Two joints of a robot arm need fixed end stops on a cast aluminium housing. One design should serve all three places, 1,200 a year.

At each place the housing has a flat face with a hole 18 mm wide and 12 mm deep, and an M10 thread on the same axis below it. The screw is an M10 × 45 cap screw, with a head 16 mm wide and 10 mm high.

At two places a polyurethane buffer, 24 mm square, strikes from the side. Its middle is 16 mm above the face, and it may push with 7.4 kN. At the third a cast pad strikes directly, far more gently. At the first two places the blows come from one side only, at the third from either side, and the stop may sit at any angle. At the first two places the moving arm passes 29 mm above the face, so nothing may stand more than 28 mm above it. It is exposed to spatter and is painted.

Since the stop may sit at any angle, it should be round, and then it can be turned from C45 bar. The head is 26 mm wide and 25 mm high. The buffer covers 4 to 28 mm above the face, so it meets steel over nearly its whole height.

The side force shouldn't be left to the screw. A spigot of 17.94 mm fits the 18 mm hole and carries the force into the aluminium. Its ring section is 158 mm², so 7.4 kN shears it with 47 MPa. The spigot is 11.5 mm long, half a millimetre short of the hole, so that the head's shoulder seats on the face and not the spigot on the floor.

The screw passes an 11 mm bore. Its head sinks into a counterbore 17 mm wide and 10.5 deep, so the buffer never touches it. Round the counterbore 4.5 mm of steel is left.

CAD program (build123d, mm):

```python
"""Stop sleeve."""

from build123d import *

CLEARANCE = {3: 3.4, 4: 4.5, 5: 5.5, 6: 6.6, 8: 9, 10: 11, 12: 14, 16: 18}
CAP_HEAD = {3: (5.5, 2.5), 4: (7, 3), 5: (8.5, 4), 6: (10, 5), 8: (13, 6), 10: (16, 8), 16: (24, 14)}  # ISO 4762: head, key
LEAD_IN = 0.5
SLEEVE, SLEEVE_SPIGOT, SLEEVE_SINK = (26, 25), (18, 12), 10.5  # the stops of J3 and J4: steel sleeves, let into the housing
SLEEVE_HEAD = SLEEVE[1] - SLEEVE_SINK


def outline(points):
    """A polygon; a corner with a third number is rounded by it."""
    with BuildSketch(mode=Mode.PRIVATE) as sketch:
        with BuildLine():
            Polyline([p[:2] for p in points], close=True)
        make_face()
        for x, y, *r in points:
            if r and r[0]:
                fillet(sketch.vertices().sort_by_distance((x, y, 0))[0], r[0])
    face = sketch.sketch.face()
    return face if face.normal_at().Z > 0 else -face


def turned(profile, at=Plane.XY):
    """A solid of revolution about the plane's normal; profile: (radius, height), with a third number for a rounded corner."""
    with BuildPart(mode=Mode.PRIVATE) as part:
        revolve(Plane.XZ * outline(profile), Axis.Z)
    return at.location * part.part


SLEEVE_R, SLEEVE_FOOT_R, SLEEVE_BORE_R, SLEEVE_SINK_R = SLEEVE[0] / 2, SLEEVE_SPIGOT[0] / 2 - 0.03, CLEARANCE[10] / 2, (CAP_HEAD[10][0] + 1) / 2
STOP_SLEEVE = [(SLEEVE_BORE_R, -SLEEVE_SPIGOT[1] + LEAD_IN), (SLEEVE_FOOT_R - LEAD_IN, -SLEEVE_SPIGOT[1] + LEAD_IN),
               (SLEEVE_FOOT_R, -SLEEVE_SPIGOT[1] + 2 * LEAD_IN), (SLEEVE_FOOT_R, 0), (SLEEVE_R, 0), (SLEEVE_R, SLEEVE[1] - 1), (SLEEVE_R - 1, SLEEVE[1]),
               (SLEEVE_SINK_R, SLEEVE[1]), (SLEEVE_SINK_R, SLEEVE_HEAD), (SLEEVE_BORE_R, SLEEVE_HEAD)]

with BuildPart() as sleeve:
    add(turned(STOP_SLEEVE))

result = sleeve.part
```
